Two of these earth a sliding steel case to the bare metal roof of its bay, so 200,000 are needed a year. Each is fixed under the 0.8 mm cover by one 2.5 mm rivet; from that rivet, with z = 0 at the cover's underside, a window 4.6 mm wide runs from x 23 to 34, and the roof passes at z 3.2 to 3.8. The clip must touch with a few newtons over that whole range, let the roof slide over it in both directions, and survive being pushed flush with the cover's top by hand.

The contact has to spring, conduct and resist corrosion, so it is phosphor bronze, 0.5 mm thick, from a progressive die. An arm 9 mm wide runs from the rivet to the window and narrows to 4 mm to pass through it.

Once fitted, the hump's crest is at z 4.1, so the highest roof still presses it down by 0.3 mm and the lowest by 0.9. With about 27 mm of free arm the rate is near 1.6 N/mm, and the force changes by only 1 N or so over the roof's range. Both flanks slope, for sliding in and out.

Just after the rivet the arm steps 0.6 mm away from the cover and leans back towards it. The tail passes under the window's far edge and rests on the cover, which gives the clip a fixed height and lets it be preloaded. The hump has 0.9 mm of room at each end of the window to move down flush.

If the tail only touched the cover, without preload, the clip would press on the roof with just 0.5 to 1.4 N, short of the few newtons needed. So the arm is bent up further at the step, and the free crest stands at z 5.3, 1.2 mm above its fitted height; the force is then 2.4 to 3.4 N. The free tail stands 1.75 mm above the cover's underside, and the cover holds it down with about 1.5 N. Held so, the arm bows towards the cover. If the whole clip were merely turned up at the step, the arm would touch the cover beside the window before the tail did; so its end rises only 0.6 mm above the underside when free, and stays about 0.25 mm clear when fitted. Pushing the hump flush takes about 7.2 N and puts some 520 MPa on the arm's root, so the strip is spring-hard, with a yield strength of at least 600 MPa.

There is little room below one of the two clips. The supply's heat sink, with its top at z -4.1, reaches 0.5 mm under the side of that clip's 4 mm strip as far as x 34.5. The tail tilts down as the hump is pushed, and at 4 mm wide it would strike the sink more than 0.5 mm before the hump is flush. So from x 31 to its end the strip narrows from 4 mm to 2, about its middle, which takes it 0.5 mm clear of the sink's side.

The part in CadQuery (millimetres):

```python
"""Earth clip. The rivet is at the origin, the cover's underside at z = 0. Drawn free; once fitted, the cover holds the tail down at z = 0 and the crest is at 4.1."""

import cadquery as cq

T = 0.8  # galvanised sheet
H = 38.5
ROOF = H - T
RIVET_SINK = (2.6, 3.7, 90)
FAN = 40
CLIP_T, CLIP_W, CLIP_ARM, CLIP_CREST = 0.5, 4, 9, 2.6  # spring-hard strip, yield strength at least 600 MPa
CLIP_TAIL = (31, 2)  # x from which the strip is narrower, and its width there; it passes beside the heat sink
CLIP_TOP = T + FAN + 1  # 1 above the fan, to reach the bay's roof
CLIP_WINDOW = (149, 160)
CLIP_RIVET = 126
CLIP_HUMP = (CLIP_WINDOW[0] - CLIP_RIVET + 0.9, CLIP_WINDOW[1] - CLIP_RIVET - 0.9)  # from the rivet
CLIP_CRANK, CLIP_DROP = (3, 5), 0.6  # the arm steps away from the cover and leans back towards it
ARM_RISE, CREST_RISE, TAIL_RISE = 0.6, 1.2, 1.75  # when free: arm's end and tail above the cover's underside, crest above its fitted height


def span(u0, u1, v0, v1, r):
    """A rounded plate between these coordinates, 6 to each side of z = 0."""
    return (
        cq.Workplane("XY")
        .center((u0 + u1) / 2, (v0 + v1) / 2)
        .rect(u1 - u0, v1 - v0)
        .extrude(6, both=True)
        .edges("|Z")
        .fillet(r)
    )


def bent(path, width, t, r):
    """Sheet whose middle follows path in x and z, width long about y = 0."""
    points = [cq.Vector(*p) for p in path]
    along = [(b - a).normalized() for a, b in zip(points, points[1:])]
    across = [cq.Vector(-d.y, d.x) for d in along]
    left, right, bends = [], [], []
    for i, point in enumerate(points):
        a, b = across[max(i - 1, 0)], across[min(i, len(across) - 1)]
        for face, s in ((left, 1), (right, -1)):
            corner = point + (a + b) * (s * t / 2 / (1 + a.dot(b)))
            face.append((corner.x, corner.y))
            if 0 < i < len(points) - 1:
                outer = s * a.cross(b).z < 0
                bends.append((corner.x, corner.y, r + t if outer else r))

    strip = cq.Workplane("XZ").polyline(right + left[::-1]).close().extrude(width / 2, both=True)
    for x, z, radius in bends:
        strip = strip.edges(cq.selectors.NearestToPointSelector((x, 0, z))).fillet(radius)
    return strip


(x0, x1), low, high = CLIP_HUMP, -CLIP_T / 2, CLIP_TOP - ROOF + CREST_RISE - CLIP_T / 2
arm = [(-4, low), (CLIP_CRANK[0], low), (CLIP_CRANK[1], low - CLIP_DROP), (x0, low + ARM_RISE)]
crest = [((x0 + x1 + s * CLIP_CREST) / 2, high) for s in (-1, 1)]
tail = [(x, low + TAIL_RISE) for x in (x1, x1 + 3)]

blank = span(-4, x0 - 3, -CLIP_ARM / 2, CLIP_ARM / 2, 1)  # arm
blank = blank.union(span(0, CLIP_TAIL[0], -CLIP_W / 2, CLIP_W / 2, 0.5))
blank = blank.union(span(x0, x1 + 3, -CLIP_TAIL[1] / 2, CLIP_TAIL[1] / 2, 0.5))

clip = bent([*arm, *crest, *tail], CLIP_ARM, CLIP_T, 1.2)
clip = clip.intersect(blank)
clip = clip.cut(cq.Workplane("XY").circle(RIVET_SINK[0] / 2).extrude(5, both=True))

result = clip
```
